Well plates drop by hand into a holder with 0.3 mm of play lengthwise and 0.6 mm across. I want one part at the front left corner that pushes each plate against the back and right guides, so its wells always stand in the same place.

Use the seated plate's front left corner, taken as sharp, as the datum: x right, y back, z up from the seat. The real corner has a 3.2 mm radius. The plate's foot flange is 2.4 mm high; above it the walls step in by 2.1 mm.

The holder is ABS, 6 mm deep, with a flat top at z = 0. Free floor extends left to x = -6 and forward to a rib at y = -11.5. Guides stand from x = 27 along the front and from y = 7 along the left side.

A filled plate weighs about 65 g. Seating it should take less than 10 N by hand, straight down. Expect wiping with 70% ethanol, at 15 to 30 °C. Make 2,100 a year.

One spring has to push two ways, so its leaf lies across the corner at 45 degrees.

It is cut and formed from 0.5 mm stainless 301 spring strip, which withstands ethanol. The 6 mm wide leaf rises from its foot, turns over at 17 mm and comes down to the plate. The descending leg alone, held at its top, would need 3 x 193,000 x 0.0625 / 16³ = 9 N per millimetre. With the rising leg bending too, I estimate 3.5 N, to be tested. That gives about 2.5 N toward each set of guides. Stress at the top is 3.5 x 15.8 / 0.25 = 220 MPa, low for spring strip.

The free end stands 1 mm inside the plate's corner, more than the play. It presses at about 1.2 mm height, on the flange. The leaf leans 9 degrees, so a descending plate pushes it aside gradually.

The foot turns along the plate's front, where there is floor for it. Two small screws, 6.4 mm apart, keep it from turning. Bends have a 2 mm inside radius.

The part in CadQuery (millimetres):

```python
"""Corner clip. A leaf across the plate's corner, which pushes it against the back and right guides.

The origin is at seat height in the middle of the plate's rounded corner, 0.94 mm right of the sharp corner and
0.94 mm behind it. The axes are turned 45 degrees: x runs right and forward, y right and back into the plate, z up.
"""

import math

import cadquery as cq

CLIP_T = 0.5
CLIP_W = 6
CORNER_CLIP_HOLES = [(9.5, -0.5), (14, 4)]
CLEARANCE = {2: 2.4, 2.2: 2.5, 2.5: 2.9, 2.9: 3.3, 3: 3.4, 4: 4.5, 5: 5.5}

z = CLIP_T / 2
# The leaf's free end slopes down from (-1.7, 17) to (0.75, 1.2) on its middle line
slope = math.atan2(17 - 1.2, 0.75 + 1.7)
miter = z * math.tan(slope / 2)
dy, dz = z * math.sin(slope), z * math.cos(slope)

leaf = (
    cq.Workplane("YZ")
    .workplane(offset=-2)
    .polyline(
        [
            (-0.5, 0),
            (-6.4 - z, 0),
            (-6.4 - z, 17 + z),
            (-1.7 + miter, 17 + z),
            (0.75 + dy, 1.2 + dz),
            (0.75 - dy, 1.2 - dz),
            (-1.7 - miter, 17 - z),
            (-6.4 + z, 17 - z),
            (-6.4 + z, CLIP_T),
            (-0.5, CLIP_T),
        ]
    )
    .close()
    .extrude(CLIP_W)
    # inside of the bends, then outside
    .edges("|X")
    .filter(lambda e: -6.4 < e.Center().y < -6 or 16 < e.Center().z < 17)
    .fillet(4 * CLIP_T)
    .edges("|X")
    .filter(lambda e: e.Center().y < -6.4 or e.Center().z > 17)
    .fillet(5 * CLIP_T)
)

plate = (
    cq.Workplane("XY")
    .polyline([(0, -3.5), (11, -3.5), (18.5, 4), (14, 8.5), (5, -0.5), (0, -0.5)])
    .close()
    .pushPoints(CORNER_CLIP_HOLES)
    .circle(CLEARANCE[2.2] / 2)
    .extrude(CLIP_T)
)

clip = leaf.union(plate)

result = clip
```
